- Encloses a belt drive on the side of a robot's wrist. There is one drive on each side, and one cover design should suit both.
- Datum: the wrist's side face; x runs from the bending axis towards the elbow.
- Outline of the face: radius 60 about x = 0, narrowing to ±54 at x = 230, corners of radius 30.
- M4 threads, 9 deep, at (−54, 0), (40, ±52) and (161, ±48). A gasket takes up 0.8 mm.
- Inside: pulleys up to Ø36 at x = 0 and at x = 130 on one side, 192.5 on the other, the latter two adjustable by 1.5 mm. Pulleys and screws stand out 24 mm.
- Outside: at most 45 mm from the face, so the wrist passes machine openings.
- Coolant, knocks against fixtures, IP65.
- 1600 a year.

Because outline and screw pattern are symmetrical about x, a single shape fits left and right if it clears the farther pulley. That halves the patterns.

The cover is 30 mm deep with a 3.5 mm wall. Its ceiling is 27.3 mm from the wrist's face with the gasket in, about 3.5 mm above the screws on the pulleys. The outer edge has a 12 mm radius and the elbow end is raked by 13 mm, so it glances off obstacles. The rake still leaves the pulley at 192.5 nearly 3 mm with the belt at its tightest.

Each screw runs down a rib, 12.5 mm wide, that merges with the wall, so tightening presses on solid metal. The heads sit in Ø8 pockets, 22 mm above the rim, and so lie mostly below the surface. An M4 × 30 then has 7.2 mm of thread.

A356 is sand cast rim up round one core. That needs only a pattern and a core box, which suits 1600 a year. The rim is milled flat for the gasket.

CAD program (FreeCAD, mm):

```python
"""Side cover. z = 0 is its milled rim, which the gasket holds 0.8 off the wrist's side face; x is as in the brief."""

import math
import FreeCAD as App
import Part
from FreeCAD import Vector

STOCK = 3  # on cast faces that are machined
CLEAR = {3: 3.4, 4: 4.5, 5: 5.5, 6: 6.6, 8: 9, 10: 11, 12: 13.5}


def polar(r, degrees):
    return r * math.cos(math.radians(degrees)), r * math.sin(math.radians(degrees))


def grid(xs, ys):
    return [(x, y) for x in xs for y in ys]


CHEEK_R = 60
FORK_END = 230
FORK_HALF = 54
FORK_CORNER = 30
COVER_DEEP, COVER_WALL, COVER_EDGE, COVER_RAKE, COVER_CORNER, COVER_SEAT = 30, 3.5, 12, 13, 44, 22
COVER_SCREWS = [(-54, 0), *grid((40,), (-52, 52)), *grid((161,), (-48, 48))]
COVER_RIM = [Part.makeBox(FORK_END + CHEEK_R + 10, 2 * CHEEK_R + 10, STOCK + 1, Vector(-CHEEK_R - 5, -CHEEK_R - 5, -STOCK - 1)),
             *[Part.makeCylinder(CLEAR[4] / 2, COVER_DEEP + 2, Vector(x, y, 0)) for x, y in COVER_SCREWS]]
COVER_TOP = [Part.makeCylinder(8 / 2, COVER_DEEP - COVER_SEAT, Vector(x, y, COVER_SEAT)) for x, y in COVER_SCREWS]


def rounded_rectangle(centre, size, r, z):
    """The wire of a rectangle with round corners about centre, at height z."""
    dx, dy = size[0] / 2 - r, size[1] / 2 - r
    middles = [Vector(centre[0] + sx * dx, centre[1] + sy * dy, z) for sx, sy in ((1, 1), (-1, 1), (-1, -1), (1, -1))]
    ways = [Vector(r, 0, 0), Vector(0, r, 0), Vector(-r, 0, 0), Vector(0, -r, 0)]
    edges = []
    for i, middle in enumerate(middles):
        following = (i + 1) % 4
        start, end = middle + ways[i], middle + ways[following]
        halfway = middle + (ways[i] + ways[following]) * math.sqrt(0.5)
        edges.append(Part.Arc(start, halfway, end).toShape())
        edges.append(Part.LineSegment(end, middles[following] + ways[following]).toShape())
    return Part.Wire(edges)


def bar(centre, size, start, end, r, taper):
    """A rounded rectangle about centre, extruded from start to end; taper narrows it on the way."""
    inset = abs(end - start) * math.tan(math.radians(taper))
    return Part.makeLoft([rounded_rectangle(centre, size, r, start),
                          rounded_rectangle(centre, [s - 2 * inset for s in size], r - inset, end)], True, True)


def screw_rib(point, toward, wide, deep, taper, rim=-STOCK - 1):
    """Carries a screw from the floor of a cover or box to its rim, and runs out into the walls that toward names."""
    return bar([p + 6 * way for p, way in zip(point, toward)], [wide + 12 * abs(way) for way in toward], deep, rim, wide / 2 - 0.3, taper)


def cheek_outline(z, inset=0, shorter=0, corner=FORK_CORNER):
    """The outline of the wrist's side face: round about the bending axis, narrowing a little toward its rounded elbow end."""
    r, end, half = CHEEK_R - inset, FORK_END - inset - shorter, FORK_HALF - inset
    x, y = polar(r, 90 - math.degrees(math.atan2(CHEEK_R - FORK_HALF, FORK_END)))
    radius = corner - inset
    slope = math.atan2(half - y, end - x)
    t = radius / math.tan((math.pi / 2 - slope) / 2)  # from the sharp corner to the ends of its round
    middle = (math.pi / 2 + slope) / 2
    side_x, side_y = end - t * math.cos(slope), half - t * math.sin(slope)
    mid_x, mid_y = end - radius + radius * math.cos(middle), half - t + radius * math.sin(middle)
    return Part.Wire([
        Part.Arc(Vector(x, y, z), Vector(-r, 0, z), Vector(x, -y, z)).toShape(),
        Part.LineSegment(Vector(x, -y, z), Vector(side_x, -side_y, z)).toShape(),
        Part.Arc(Vector(side_x, -side_y, z), Vector(mid_x, -mid_y, z), Vector(end, t - half, z)).toShape(),
        Part.LineSegment(Vector(end, t - half, z), Vector(end, half - t, z)).toShape(),
        Part.Arc(Vector(end, half - t, z), Vector(mid_x, mid_y, z), Vector(side_x, side_y, z)).toShape(),
        Part.LineSegment(Vector(side_x, side_y, z), Vector(x, y, z)).toShape(),
    ])


def cover_body(wall=0):
    top = COVER_DEEP - wall
    body = Part.makeLoft([cheek_outline(-STOCK, wall), cheek_outline(top, wall + 1, COVER_RAKE, COVER_CORNER)], True, True)
    return body.makeFillet(COVER_EDGE - wall, [e for e in body.Edges if e.CenterOfMass.z > top - 0.01])


def cover_casting():
    room = cover_body(COVER_WALL)
    for x, y in COVER_SCREWS:
        room = room.cut(screw_rib((x, y), (-(y == 0), (y > 0) - (y < 0)), 12.5, COVER_DEEP, 2))
    return cover_body().cut(room)


cover = cover_casting()
for tool in COVER_RIM + COVER_TOP:
    cover = cover.cut(tool)

result = cover
Part.show(result)
```
